Each flank of a simulator's cab needs a skin that closes the gaps between front, door, wheel arch and roof. Measure x rearward from the cab's pivot and z from the hall floor, in mm. The skin runs from z 830 to the roof at 2256 and back to x 808. The front edge stands at x −941 up to z 1559, then leans back 7.5°. The door needs a clear opening from x −757 to 310, up to z 2216, whose lower rear edge is an arc of radius 638 about (505, 877). The wheel arch has radius 603 about (580, 876). A bonded window's rubber frame, 30 wide, covers x 446 to 719, z 1547 to 2177, with two M4 clip screws at x 733, z 1605 and 2105. A 13 mm hose passes at (410, 2000). Tube posts behind carry the loads; the rear one is centred on x 786. Ten a year.

Door, arch and window have to agree with each other, so I cut them all in one sheet. At 1,749 × 1,426 mm it comes out of a standard 1,500 × 3,000 sheet, and the laser sets every edge at once instead of a welder lining up strips.

Since the posts carry the loads, 2 mm DC01 is enough. It stays flat, so the same blank serves left and right.

- The window's cut-out lies 30 mm inside the rubber's outer edge, which gives the rubber its full seat.
- Over the door only 40 mm of sheet remains; the roof's tube stands right behind it. The opening's upper corners have a 10 mm radius.
- Two 6 mm holes take rivet nuts for the clips, and a 20 mm hole takes the hose's grommet.
- Four 9 mm holes at x 785 are for plug welds to the rear post.

The model, in CadQuery:

```python
"""Side wall, drawn lying flat: x runs rearward from the cab's pivot, y is the height over the hall floor, and z goes through the sheet."""

import math
import cadquery as cq

SHEET = 2
GROMMET = 20
RIVET = {4: 6, 5: 7, 6: 9}
FLOOR = 830
CAB_X0 = -941
CAB_X1 = 808
EAVE = 2256
KNEE = 1559
LEAN = 7.5
POST = 40
FENDER_X = 580
FENDER_Z = 876
FENDER_R = 603
SEAL_W = 30
QUARTER_X0, QUARTER_X1, QUARTER_Z0, QUARTER_Z1 = 446, 719, 1547, 2177
DOOR_X0 = -782
DOOR_X1 = 335
DOOR_TUBE = 25
DOOR_ARC_X = 505
DOOR_ARC_Z = 877
DOOR_ARC_R = 613
LOOP_WALL = (410, 2000)


def polar(radius, degrees, x=0, y=0):
    return (x + radius * math.cos(math.radians(degrees)), y + radius * math.sin(math.radians(degrees)))


FENDER_FOOT = FENDER_X - FENDER_R
CAB_TOP_X = CAB_X0 + (EAVE - KNEE) * math.tan(math.radians(LEAN))
GAP_X0, GAP_X1, GAP_TOP = DOOR_X0 + DOOR_TUBE, DOOR_X1 - DOOR_TUBE, EAVE - POST
GAP_R = 10
QUARTER_R = 40
QUARTER_CLIPS = [(QUARTER_X1, 1605), (QUARTER_X1, 2105)]
CLIP_SCREW = 14  # from the edge of a seal to the screws of a fitting


def arch(x, r=FENDER_R):
    """Height of the fender at x."""
    return FENDER_Z + math.sqrt(r**2 - (x - FENDER_X) ** 2)


def make_side_wall():
    door_r = DOOR_ARC_R + DOOR_TUBE
    door_top = DOOR_ARC_Z + math.sqrt(door_r**2 - (GAP_X1 - DOOR_ARC_X) ** 2)
    wall = (
        cq.Workplane("XY")
        .moveTo(CAB_X0, FLOOR)
        .lineTo(GAP_X0, FLOOR)
        .lineTo(GAP_X0, GAP_TOP - GAP_R)
        .tangentArcPoint((GAP_R, GAP_R))
        .lineTo(GAP_X1 - GAP_R, GAP_TOP)
        .tangentArcPoint((GAP_R, -GAP_R))
        .lineTo(GAP_X1, door_top)
        .threePointArc(polar(door_r, 145, DOOR_ARC_X, DOOR_ARC_Z), (DOOR_ARC_X - door_r, DOOR_ARC_Z))
        .lineTo(DOOR_ARC_X - door_r, FLOOR)
        .lineTo(FENDER_FOOT, FLOOR)
        .lineTo(FENDER_FOOT, FENDER_Z)
        .threePointArc((FENDER_X, FENDER_Z + FENDER_R), (CAB_X1, arch(CAB_X1)))
        .lineTo(CAB_X1, EAVE)
        .lineTo(CAB_TOP_X, EAVE)
        .lineTo(CAB_X0, KNEE)
        .close()
        .extrude(SHEET)
    )
    window = (
        cq.Workplane("XY")
        .center((QUARTER_X0 + QUARTER_X1) / 2, (QUARTER_Z0 + QUARTER_Z1) / 2)
        .rect(QUARTER_X1 - QUARTER_X0 - 2 * SEAL_W, QUARTER_Z1 - QUARTER_Z0 - 2 * SEAL_W)
        .extrude(SHEET)
        .edges("|Z")
        .fillet(QUARTER_R - SEAL_W)
    )
    return (
        wall.cut(window)
        .pushPoints([(x + CLIP_SCREW, z) for x, z in QUARTER_CLIPS])
        .circle(RIVET[4] / 2)
        .cutThruAll()
        .pushPoints([LOOP_WALL])
        .circle(GROMMET / 2)
        .cutThruAll()
        .pushPoints([(785, z) for z in (1735, 1773, 1811, 1975)])  # plug welds to the rear post
        .circle(9 / 2)
        .cutThruAll()
    )


result = make_side_wall()
```
